This plate carries a cell sorter's mains switch and three laser switches in a recess of the left wall. From the front left corner on the bench, the recess's floor is at x = 14 and is free over y 103–159, z 432–569; it has an opening for the switches' bodies at y 115.5–146.5, z 445–553, and M3 threads at y = 112 and 150, z = 441 and 560. The mains switch snaps into a cut-out of 29 x 21 mm and has a bezel of 33 x 25, the others into 15 x 15 with bezels of 19 x 19; their barbs catch 1.75 mm behind the bezel. Each is pressed with about 5 N. An M4 earth stud with a nut 8 mm across corners must find room on the back, inside the opening. Ethanol is wiped over the front; 200 a year.

The barbs set the thickness. A 1.5 mm steel sheet with 0.07 mm of powder coat on each side is 1.64 mm thick, so the barbs snap in with 0.11 mm of play. The sheet is DC01, which takes the welded earth stud, and a laser cuts outline and holes in one go.

The plate is 50 x 133 mm with 3 mm corners. That leaves 3 mm at each side of the recess and 2 mm at each end.

The mains switch sits on the middle line near the top. The laser switches follow below at 24 mm pitch, with 5 mm between their bezels. The gap to the mains switch is 11 mm, so a finger tells it from the rest.

The laser switches stand 7 mm to one side, and their cut-outs still keep 1 mm from the opening's edge. This frees a place at y = 121, z = 514 for the earth stud, whose nut then clears the nearest switch by over 5 mm. Four 3.4 mm holes take the screws.

The model, in build123d:

```python
"""Switch plate."""

from build123d import *

SKIN = 1.5
SWITCH_CUT = (84, 178, 432, 569)
SWITCH_Y = 131
SWITCH_DEEP = 14
MAIN_SWITCH, LASER_SWITCHES = (SWITCH_Y, 536), [(SWITCH_Y + 7, 503 - 24 * k) for k in (1, 0, 2)]
SWITCH_SCREWS = [(SWITCH_Y + s * 19, z) for s in (-1, 1) for z in (441, 560)]
SNAP_IN = {"main": (29, 21), "laser": (15, 15), "inlet": (28, 20), "outlet": (32, 25), "breaker": (28, 15)}  # panel cut-outs
SUB = Mode.SUBTRACT


def prism(plane, face, length, mode=Mode.ADD):
    extrude(plane * face, length, dir=plane.z_dir, mode=mode)


def wall_x(x):
    return Plane.YZ.offset(x)


def flange(plane, a, b, leg, t):
    """A square bend, inner radius t, on the edge a-b of a sheet that lies left of it; leg is the outside length, negative under the plane."""
    a, b, up = plane.from_local_coords(a), plane.from_local_coords(b), plane.z_dir * (1 if leg > 0 else -1)
    out, leg = (b - a).normalized().cross(plane.z_dir), abs(leg)
    with BuildSketch() as section:
        with Locations((0, 2 * t)):
            Circle(2 * t)
            Circle(t, mode=SUB)
        Rectangle(2 * t, 2 * t, align=Align.MIN, mode=Mode.INTERSECT)
        with Locations((t, 2 * t)):
            Rectangle(t, leg - 2 * t, align=Align.MIN)
    start = Plane(a + (plane.z_dir - up) * t / 2, out, out.cross(up))
    extrude(start * section.face(), (b - a).length, dir=b - a)


def pan(plane, u0, u1, v0, v1, t, left=0, right=0, low=0, high=0, cuts=()):
    """Sheet to outside sizes, with a flange on each edge that has a leg; cuts are wires."""
    u0, u1, v0, v1 = u0 + 2 * t * bool(left), u1 - 2 * t * bool(right), v0 + 2 * t * bool(low), v1 - 2 * t * bool(high)
    corners = [(u0, v0), (u1, v0), (u1, v1), (u0, v1)]
    prism(plane, Face(Wire.make_polygon(corners), list(cuts)), t)
    for a, b, leg in zip(corners, corners[1:] + corners[:1], (low, right, high, left)):
        if leg:
            flange(plane, a, b, leg, t)


def rounds(spots, d, about=(0, 0)):
    return [Wire.make_circle(d / 2, Plane((u + about[0], v + about[1], 0))) for u, v in spots]


def window(u0, u1, v0, v1):
    return Wire.make_polygon([(u0, v0), (u1, v0), (u1, v1), (u0, v1)])


def cutout(kind, at):
    w, h = SNAP_IN[kind]
    return window(at[0] - w / 2, at[0] + w / 2, at[1] - h / 2, at[1] + h / 2)


def face_plate(x, y0, y1, z0, z1, cuts):
    with BuildPart() as plate:
        pan(wall_x(x - SKIN), y0, y1, z0, z1, SKIN, cuts=cuts)
        fillet(plate.edges().filter_by(Axis.X).filter_by(lambda e: min(abs(e.center().Z - z) for z in (z0, z1)) < 0.1), 3)
    return plate.part


cuts = [cutout("main", MAIN_SWITCH)] + [cutout("laser", at) for at in LASER_SWITCHES] + rounds(SWITCH_SCREWS, 3.4)

result = face_plate(SWITCH_DEEP, SWITCH_Y - 25, SWITCH_Y + 25, SWITCH_CUT[2] + 2, SWITCH_CUT[3] - 2, cuts)
```
